- The front of an archery scope: it shades the view and carries the circle that the archer centres in his peep.
- Datum: its front face and the bore axis.
- It enters a housing tube with a 37.0 mm bore and 44.0 mm outside, which starts at depth 3.5. An inner step, bored 32.5, lies at depth 19; ears begin outside at depth 11.2.
- The tube is tapped #4-40 at depth 6.2 (right, top, left) and 8.3 (bottom). Button heads are 5.4 mm.
- A level's cradle slides round the bottom fixing, on radius 24.
- The level is in place first. Its 7 mm vial crosses the bore 13.8 below the axis and needs 0.6 mm of room.
- A 4.83 mm rod may enter left or right at depth 16.5; its 12.7 mm washer lies 23.65 from the axis.
- A white ring, 43.2 × 40.1 mm, sticks on the front.
- Knock of 50 N; sun and rain; 1,500 a year.

The shade has a sleeve that centres it in the tube's bore, and four tabs over the outside, where the screws enter. I turn it from 6061 tube, mill it from both ends, drill the screw holes and mill the notches and the tabs' corners from the sides, and anodise it dark against glare.

The sleeve is 36.8 mm outside. Its bore tapers from 35 to 32.5 mm, to meet the step's opening. Below a line 9.7 mm under the axis it is cut away, so it slides in over the finished level.

The tabs are 14 mm wide and end at depth 11, short of the ears. Three have flats at 23.6 mm, which seat the button heads and let the rod's washer pass. The bottom tab stays round at radius 24, as the cradle's track.

Five notches, 5 mm wide, open the sleeve's end. The two at the sides clear the 4.83 mm rod. The front face is flat from 39.8 to 43.7 mm, enough for the white ring.

The part in FreeCAD (millimetres):

```python
"""Shade."""

import FreeCAD as App
import Part
from FreeCAD import Vector
import math

SCREW_CLEAR = 3.25
EDGE = 0.3
MOUTH_R, THROAT_R, MOUTH_Y = 17.5, 16.25, 2.2
RIM_R, RIM_BEVEL, RIM_STEP = 19.5, 0.4, 1.8
FLANGE_R, FLANGE_LIP, FLANGE_Y = 21.85, 0.5, 3.5
LOBES, LOBE_R, LOBE_BLEND_R, LOBE_FOOT = 4, 24, 12, 30
LOBE_NOSE_R = ((FLANGE_Y - FLANGE_LIP) ** 2 / (LOBE_R - FLANGE_R) + LOBE_R - FLANGE_R) / 2
TAB_R, TAB_W, TAB_END, TAB_CORNER = 22.05, 14, 11, 3
BUTTON_Y, BUTTON_ANGLES, LEVEL_Y = 6.2, (0, 90, 180), 8.3
SCREWS = [(angle, BUTTON_Y) for angle in BUTTON_ANGLES] + [(270, LEVEL_Y)]
TAB_FLAT, TAB_FLAT_Y = 23.6, 3.3  # flats seat the button heads and clear the rod's washer
SLEEVE_R, SLEEVE_END = 18.4, 18.9
NOTCHES, NOTCH_PITCH, NOTCH_W, NOTCH_L, NOTCH_CORNER = 5, 45, 5, 6, 1.5
VIAL_D = 7
VIAL_Z = -13.8
TRIM_ROOM = 0.6
CUT_TOP = VIAL_Z + VIAL_D / 2 + TRIM_ROOM
BORE_R = 18.5

ORIGIN = Vector(0, 0, 0)
AXIS = Vector(0, 1, 0)


def polar(r, angle, y):
    """The point at radius r and depth y, so many degrees from the right."""
    return Vector(r * math.cos(math.radians(angle)), y, r * math.sin(math.radians(angle)))


# The sleeve and the rim, with the lip that the lobes grow from
core_points = [
    polar(r, -90, y)
    for r, y in [
        (MOUTH_R, MOUTH_Y), (RIM_R, RIM_STEP), (RIM_R, RIM_BEVEL), (RIM_R + RIM_BEVEL, 0),
        (FLANGE_R, 0), (FLANGE_R, FLANGE_LIP), (FLANGE_R - FLANGE_LIP, FLANGE_LIP),
        (FLANGE_R - FLANGE_LIP, FLANGE_Y), (SLEEVE_R, FLANGE_Y), (SLEEVE_R, SLEEVE_END - EDGE),
        (SLEEVE_R - EDGE, SLEEVE_END), (THROAT_R, SLEEVE_END),
    ]
]
core = Part.Face(Part.makePolygon(core_points + core_points[:1])).revolve(ORIGIN, AXIS, 360)

# The flange with its round nose, and a ring for the tabs, which get their length and corners below
ring_end = TAB_END + 1
nose_y = FLANGE_Y - LOBE_NOSE_R
nose_mid = LOBE_NOSE_R * math.sqrt(0.5)
p = [
    polar(r, -45, y)
    for r, y in [
        (RIM_R + RIM_BEVEL, nose_y),
        (LOBE_R - LOBE_NOSE_R, nose_y),
        (LOBE_R - LOBE_NOSE_R + nose_mid, FLANGE_Y - nose_mid),
        (LOBE_R, FLANGE_Y),
        (LOBE_R, ring_end),
        (TAB_R, ring_end),
        (TAB_R, FLANGE_Y),
        (RIM_R + RIM_BEVEL, FLANGE_Y),
    ]
]
profile = Part.Wire([
    Part.LineSegment(p[0], p[1]).toShape(),
    Part.Arc(p[1], p[2], p[3]).toShape(),
    Part.LineSegment(p[3], p[4]).toShape(),
    Part.LineSegment(p[4], p[5]).toShape(),
    Part.LineSegment(p[5], p[6]).toShape(),
    Part.LineSegment(p[6], p[7]).toShape(),
    Part.LineSegment(p[7], p[0]).toShape(),
])
flange = Part.Face(profile).revolve(ORIGIN, AXIS, 360)

# Hollows leave four lobes, which run back as tabs, each with a hole for a screw
hollow_r = FLANGE_R + LOBE_BLEND_R
blend_r = math.hypot(hollow_r, LOBE_BLEND_R)
blend_angle = math.degrees(math.atan2(LOBE_BLEND_R, hollow_r))
blend_mid = LOBE_BLEND_R * math.sqrt(0.5)
mid_r = math.hypot(hollow_r - blend_mid, blend_mid)
mid_angle = math.degrees(math.atan2(blend_mid, hollow_r - blend_mid))
outline_y = ring_end + 1
outline = []
for k in range(LOBES):
    start = k * 360 / LOBES + LOBE_FOOT
    end = (k + 1) * 360 / LOBES - LOBE_FOOT
    following = end + 2 * LOBE_FOOT
    hollow_start = polar(FLANGE_R, start, outline_y)
    hollow_end = polar(FLANGE_R, end, outline_y)
    lobe_start = polar(blend_r, end + blend_angle, outline_y)
    lobe_end = polar(blend_r, following - blend_angle, outline_y)
    next_hollow = polar(FLANGE_R, following, outline_y)
    outline += [
        Part.Arc(hollow_start, polar(FLANGE_R, (start + end) / 2, outline_y), hollow_end).toShape(),
        Part.Arc(hollow_end, polar(mid_r, end + mid_angle, outline_y), lobe_start).toShape(),
        Part.LineSegment(lobe_start, lobe_end).toShape(),
        Part.Arc(lobe_end, polar(mid_r, following - mid_angle, outline_y), next_hollow).toShape(),
    ]
flange = flange.common(Part.Face(Part.Wire(outline)).extrude(Vector(0, -(ring_end + 2), 0)))

# Each bar spans two opposite tabs
bar = Part.makeBox(
    2 * (LOBE_R + 2), 2 * TAB_END, TAB_W, Vector(-(LOBE_R + 2), -TAB_END, -TAB_W / 2)
)
bar = bar.makeFillet(
    TAB_CORNER, [e for e in bar.Edges if e.BoundBox.XLength > 1 and e.BoundBox.YMin > 0]
)
ring_base = Vector(0, FLANGE_Y, 0)
ring_length = ring_end + 1 - FLANGE_Y
around_tabs = (
    Part.makeCylinder(LOBE_R + 1, ring_length, ring_base, AXIS)
    .cut(Part.makeCylinder(TAB_R - 1, ring_length, ring_base, AXIS))
    .cut(bar)
    .cut(bar.rotated(ORIGIN, AXIS, 90))
)
shade = core.fuse(flange.cut(around_tabs))

for angle, y in SCREWS:
    shade = shade.cut(
        Part.makeCylinder(
            SCREW_CLEAR / 2, LOBE_R - TAB_R + 2, polar(TAB_R - 1, angle, y), polar(1, angle, 0)
        )
    )
flat = Part.makeBox(1, TAB_END, TAB_W, Vector(TAB_FLAT, TAB_FLAT_Y, -TAB_W / 2))
for angle in BUTTON_ANGLES:
    shade = shade.cut(flat.rotated(ORIGIN, AXIS, -angle))

# Notches in the sleeve's end; its bottom is open, so that it slides over the finished level
notch = Part.makeBox(
    NOTCH_W, 2 * NOTCH_L, NOTCH_W, Vector(BORE_R - NOTCH_W, SLEEVE_END - NOTCH_L, -NOTCH_W / 2)
)
notch = notch.makeFillet(NOTCH_CORNER, [e for e in notch.Edges if e.BoundBox.XLength > 1])
for k in range(NOTCHES):
    shade = shade.cut(notch.rotated(ORIGIN, AXIS, -k * NOTCH_PITCH))

half_width = math.sqrt(BORE_R**2 - CUT_TOP**2)
left = Vector(-half_width, SLEEVE_END + 1, CUT_TOP)
right = Vector(half_width, SLEEVE_END + 1, CUT_TOP)
opening = Part.Face(Part.Wire([
    Part.Arc(left, Vector(0, SLEEVE_END + 1, -BORE_R), right).toShape(),
    Part.LineSegment(right, left).toShape(),
])).extrude(Vector(0, -(SLEEVE_END + 1 - FLANGE_Y), 0))
shade = shade.cut(opening)

result = shade.removeSplitter()
Part.show(result)
```
